Round pressure housings, 240 mm across and hard anodised, slide lengthwise into an underwater vehicle's frame and rest on small supports in its four corners. Each support lies inside an aluminium angle with 63.5 mm legs, 6.35 mm thick, whose outer faces are 130 mm from the housing's axis; one leg has a countersunk M5 hole 48 mm from the corner's outer face. Cables with 22 mm plugs run along the same corner and must pass. The heaviest housing weighs 60 kg, may rest on one set of four while it slides, and must stay clear of frames bored to 246 mm. The supports live in seawater, and 64 are needed a year.

The support must not scratch the anodising, and the housing has to slide on it. Acetal suits both and takes up little water. The shape is flat, so it is milled from 20 mm sheet and tapped in one edge; a laser would leave a tapered, melted edge at this thickness.

It is a 55 mm square that lies in the angle's inner corner, and is chamfered 7 mm there. Extruded angle commonly has a fillet in that corner, with a radius up to the 6.35 mm of its wall. That would hold a sharp square 1.9 mm off both legs, and the housing would not pass. The chamfer clears the fillet, so the support seats on both legs. An arc of 120.5 mm radius gives the housing 0.5 mm of play and keeps it clear of the frames' 123 mm radius.

A notch 32 mm wide lets cables and plugs through. It leaves two short pads, about 5.7 mm of arc each. The housing is a little smaller than the arc, so it settles on only the lower pad of each of the two lower supports, 36° from straight down. With 60 kg on one set, each of these pads carries 589 / (2 cos 36°) = 364 N. On about 115 mm² that is 3.2 MPa, which acetal bears easily.

The M5 thread is 14 mm deep, and an M5 x 20 screw ends just short of that. The arm is 19 mm thick on the hole's axis, but the notch's wall slopes at 45° there and leaves only 16.9 mm on one side of the tapping drill. A thread 16 mm deep, with the usual three pitches of drilling beyond it, would take 18.4 mm and break through by 1.5 mm, with a sharp edge beside the cables. So the drill stops 15.6 mm deep, which leaves 0.9 mm of wall, and the thread is finished with a bottoming tap.

CAD program (CadQuery, mm):

```python
"""Housing chock. It lies in a stringer's corner and carries a housing; the cables pass through its notch."""

import cadquery as cq

PLATE = 6.35
CORE = 130  # half width of the square over the four stringers
LEG = 63.5  # stringer angle
CABLE_WAY = 32
CABLE_WAY_R = 140
HOUSING_R = 120
CHOCK_T = 20
CHOCK_SCREW = 82
CHOCK_PLAY = 0.5
CHOCK_CHAMFER = 7  # clears the fillet in the corner of an extruded angle
PITCH = {3: 0.5, 4: 0.7, 5: 0.8, 6: 1, 8: 1.25, 10: 1.5, 12: 1.75}

tip, back = CORE - LEG + 2, CORE - PLATE

housing = cq.Workplane("XY").circle(HOUSING_R + CHOCK_PLAY).extrude(CHOCK_T)
cable_way = cq.Workplane("XY").slot2D(2 * CABLE_WAY_R + CABLE_WAY, CABLE_WAY, 45).extrude(CHOCK_T)

# Drilled only two pitches past the thread, for a bottoming tap: the notch's wall slopes close by
screw_plane = cq.Workplane("XZ", origin=(CHOCK_SCREW, back, CHOCK_T / 2))
thread = screw_plane.circle(5 / 2).extrude(14)
tap_drill = screw_plane.circle(round(5 - PITCH[5] + 0.01, 1) / 2).extrude(14 + 2 * PITCH[5])

chock = (
    cq.Workplane("XY")
    .polyline([(tip, tip), (back, tip), (back, back - CHOCK_CHAMFER), (back - CHOCK_CHAMFER, back), (tip, back)])
    .close()
    .extrude(CHOCK_T)
    .cut(housing)
    .cut(cable_way)
    .cut(thread)
    .cut(tap_drill)
)

result = chock
```
